Job: join a pull rod to the clamping lever of a chuck finger, and carry the lever's side load out to two sliding shoes. Distances are along the pin from the middle of the fork.

- Rod eye, 12 mm bore, out to 6.35 mm each side; pulls with 11.8 kN.
- Lever eyes, 12 mm bore, from 6.5 to 14.85 mm each side.
- Shoes, 12 mm bore, from 14.95 to 19.8 mm each side. They take 13.2 kN in all, square to the pull; their load centres are about 16.5 mm out.
- Plugs close the fork's side bores at 20.1 mm on both sides. The pin faces them only with the chuck shut.
- As the chuck opens, rod, pin and shoes move 20 mm forward along two ways in the fork, whose floors are 20 mm out. With the chuck fully open, the ways' round ends leave 19.57 mm at the rim of the pin's end faces.
- The lever swings 23° at each of 80,000 cycles a year.
- All these bores need grease daily, with the chuck shut, through one plug's socket, from a 4 × 5 mm drive-in nipple.

360 are needed a year.

The pin bends in two planes at once. The rod's pull gives 5.9 kN × 7.5 mm = 44 N·m, and the side load 6.6 kN × 5.8 mm = 38 N·m. Together that is 58 N·m, or about 350 MPa in a 12 mm pin with a 3 mm bore. Case-hardened 16MnCr5 gives a hard surface for the eyes over a tough core.

It is a plain turned pin, ground to 11.97 mm, with no head or groove. The plugs keep it in with the chuck shut, and the floors of the ways do so as it opens. At 38.8 mm long it has 0.7 mm free at each end before the plugs, 0.6 mm along the floors and 0.17 mm at the ways' round ends, with the chuck fully open.

The nipple sits in one end. Behind it the 3 mm feed hole runs blind, past three 1.5 mm outlets: one in the middle for the rod's eye, and one 12.5 mm to each side for the lever's eyes. Surplus grease works outward from there to the shoes.

The model, in OpenSCAD:

```openscad
// Pivot pin. Drilled to grease the rod's eye, the lever's eyes and, past those, the shoes.

$fn = 96;

BREAK = 0.5;  // lead-in chamfer
SLIP = 0.03;  // off the shaft, on the diameter: pins and journals
PIVOT_D = 12;
PIVOT_L = 38.8;
FLUSH_D = 4;
FLUSH_HOLE = 6;
PIVOT_FEED_D = 3;
PIVOT_OUTLET_D = 1.5;
PIVOT_OUTLETS = [-12.5, 0, 12.5];
PIVOT_FEED_L = PIVOT_L / 2 - PIVOT_OUTLETS[0] + 1;

eps = 0.01;

// A cylinder centred on the origin, with both ends chamfered.
module chamfered_cylinder(r, h, c) {
    rotate_extrude()
        polygon([
            [0, -h / 2], [r - c, -h / 2], [r, -h / 2 + c],
            [r, h / 2 - c], [r - c, h / 2], [0, h / 2]
        ]);
}

// A blind hole down from z = 0, with the drill's point.
module drilled(d, depth) {
    rotate_extrude()
        polygon([
            [0, eps], [0, -depth - d / 2 / tan(70)],
            [d / 2, -depth], [d / 2, eps]
        ]);
}

// The seat of a flush nipple down from z = 0, and the hole behind it.
module grease_way(d, depth) {
    drilled(FLUSH_D, FLUSH_HOLE);
    drilled(d, depth);
}

difference() {
    chamfered_cylinder((PIVOT_D - SLIP) / 2, PIVOT_L, BREAK);
    translate([0, 0, PIVOT_L / 2])
        grease_way(PIVOT_FEED_D, PIVOT_FEED_L);
    for (z = PIVOT_OUTLETS)
        translate([0, 0, z])
            rotate([0, 90, 0])
                cylinder(d = PIVOT_OUTLET_D, h = PIVOT_D / 2 + eps);
}
```
